Four brushes take welding current from a copper ring that turns overhead. Each needs a holder: 80 a year. Heights count from the underside of the insulating plate that carries it, which is 25.4 mm thick with a 56.5 hole.

- The ring's track is at 110 and may run a few millimetres out of true.
- The brush is 44 in diameter and 50 long, with a 12 mm stem downward. It must be able to give way by 6 and follow wear by 20. A nut on the stem, its top at 34 below the plate's underside when the brush is new, then meets the holder's underside and keeps the brush in.
- Its spring, 30 outside, is 55 long when fitted and presses with 96 N.
- Two M6 screws come down through the plate, 35 from the axis on opposite sides.

A worn brush is changed from below while the ring stays in place. There is copper and graphite dust, and the holder may be live.

To come out downward, the holder needs its flange under the plate: 86 across, 14 thick, with two M6 threads. Take out the screws and it drops with its brush. The body, 56 in diameter, passes the plate's hole with 0.5 to spare.

It rises to 102 and so ends 8 below the track, clear of run-out, while a new brush is still held over 42 of its length and a worn one over 22.

Three bores on one axis do the rest. The brush slides in 44.2 down to a shoulder at 54, which stops it after 6 of give. The spring sits in 33, on a floor at 5, which sets its 55 length. The stem passes through 13.

All of it is turned from brass bar, which cuts cleanly and does not rust and seize the brush. A 1 mm chamfer at the mouth leads the brush in.

The part in FreeCAD (millimetres):

```python
"""Brush holder. Its flange lies under the brush plate: with two screws out it drops clear, brush and all, while the ring stays in place."""

import math
import FreeCAD as App
import Part
from FreeCAD import Vector

LEAD_IN = 1
BED_T = 5
FOOT_T = 31.75
SHELL_H = 551
FLANGE_T = 31.75
FLANGE_Z = FOOT_T + SHELL_H
SEAT_Z = FLANGE_Z + FLANGE_T + BED_T
BEARING_H = 94
TABLE_Z = SEAT_Z + BEARING_H + BED_T
FLOOR_Z = TABLE_Z - BED_T
COLLECTOR_T = 9.53
BRUSH_H = 50
BRUSH_GIVE = 6
TRACK_Z = FLOOR_Z - COLLECTOR_T
BRUSH_Z = TRACK_Z - BRUSH_H
SPRING_FITTED = 55
HOLDER_D, HOLDER_H, HOLDER_BORE, HOLDER_SPRING_BORE, HOLDER_STEM_BORE = 56, 102, 44.2, 33, 13
HOLDER_GAP = 8  # from the holders' mouths to the track's lowest spot, to which the brush plate is set
BRUSH_PLATE_Z = TRACK_Z - HOLDER_GAP - HOLDER_H
HOLDER_FLANGE_D, HOLDER_FLANGE_T, HOLDER_SCREW_R, HOLDER_SCREW_D = 86, 14, 35, 6


def polar(r, angle):
    return r * math.cos(math.radians(angle)), r * math.sin(math.radians(angle))


def ring_of(r, count, start=0, centre=(0, 0)):
    return [(centre[0] + x, centre[1] + y) for x, y in (polar(r, start + 360 * k / count) for k in range(count))]


def edges_at(shape, z):
    return [e for e in shape.Edges if abs(e.CenterOfMass.z - z) < 1e-3]


HOLDER_HOLES = ring_of(HOLDER_SCREW_R, 2)
HOLDER_STOP = BRUSH_Z - BRUSH_GIVE - BRUSH_PLATE_Z
HOLDER_FLOOR = BRUSH_Z - SPRING_FITTED - BRUSH_PLATE_Z

holder = Part.makeCylinder(HOLDER_D / 2, HOLDER_H)
flange = Part.makeCylinder(HOLDER_FLANGE_D / 2, HOLDER_FLANGE_T, Vector(0, 0, -HOLDER_FLANGE_T))
holder = holder.fuse(flange).removeSplitter()
holder = holder.makeChamfer(LEAD_IN, edges_at(holder, -HOLDER_FLANGE_T))

for x, y in HOLDER_HOLES:
    holder = holder.cut(Part.makeCylinder(HOLDER_SCREW_D / 2, HOLDER_FLANGE_T, Vector(x, y, -HOLDER_FLANGE_T)))

holder = holder.cut(Part.makeCylinder(HOLDER_BORE / 2, HOLDER_H - HOLDER_STOP, Vector(0, 0, HOLDER_STOP)))
holder = holder.cut(Part.makeCylinder(HOLDER_SPRING_BORE / 2, HOLDER_H - HOLDER_FLOOR, Vector(0, 0, HOLDER_FLOOR)))
holder = holder.cut(Part.makeCylinder(HOLDER_STEM_BORE / 2, HOLDER_H + HOLDER_FLANGE_T, Vector(0, 0, -HOLDER_FLANGE_T)))
holder = holder.removeSplitter()
holder = holder.makeChamfer(LEAD_IN, edges_at(holder, HOLDER_H))

result = holder
Part.show(result)
```
